Two push rods tilt a simulator cockpit through this bar, which lies across and under the cockpit's 50 mm wide spine. Taking the spine's middle as datum, two M8 bolts pass vertically through spine and bar at 11 mm either side, and an 8 mm lug is welded to each end, inner faces at 217 mm, with the rod's force at 236 mm. A 20 mm square post is welded to the front face, centred 207 mm to the left. When a rider stands on one side the rods load the ends in opposite directions, with up to 1,000 N. At full tilt a fixed cover comes within 42 mm of the spine's underside. Indoor use, 600 a year.

The rods bend the bar up on one side and down on the other, and the worst place is at the spine's bolt holes: 1,000 N x (236 - 11) mm = 225 N·m.

I use 20 x 30 x 3 mm tube on edge, 434 mm long between the lugs. With both 8.5 mm holes taken out its modulus is 1.16 cm³, so the stress is 194 MPa and S235 is enough. On edge it is stiffest in the direction of the rods.

The 30 mm height leaves 12 mm to the cover at full tilt. More depth would cut directly into that gap.

The ends are sawn square, so the lugs close the tube and are welded round it. Two jig-drilled holes are the only other work, and the welded bar is powder coated.

The part in CadQuery (millimetres):

```python
"""Cross bar."""

import cadquery as cq

RAIL = (20, 30, 3, 3.5)
SQUARE = (20, 20, 2, 3)
TUBE = SQUARE[0]
PLATE = 8
M8_HOLE = 8.5
PAIR = 11
RAIL_Y = 235
LUG_Y = RAIL_Y - TUBE / 2 - PLATE

width, height, wall, radius = RAIL
length = 2 * LUG_Y

bore = (
    cq.Workplane("YZ")
    .rect(width - 2 * wall, height - 2 * wall)
    .extrude(length)
    .edges("|X")
    .fillet(radius - wall)
)

holes = (
    cq.Workplane("XY")
    .pushPoints([(LUG_Y - PAIR, 0), (LUG_Y + PAIR, 0)])
    .circle(M8_HOLE / 2)
    .extrude(height, both=True)
)

result = (
    cq.Workplane("YZ")
    .rect(width, height)
    .extrude(length)
    .edges("|X")
    .fillet(radius)
    .cut(bore)
    .cut(holes)
)
```
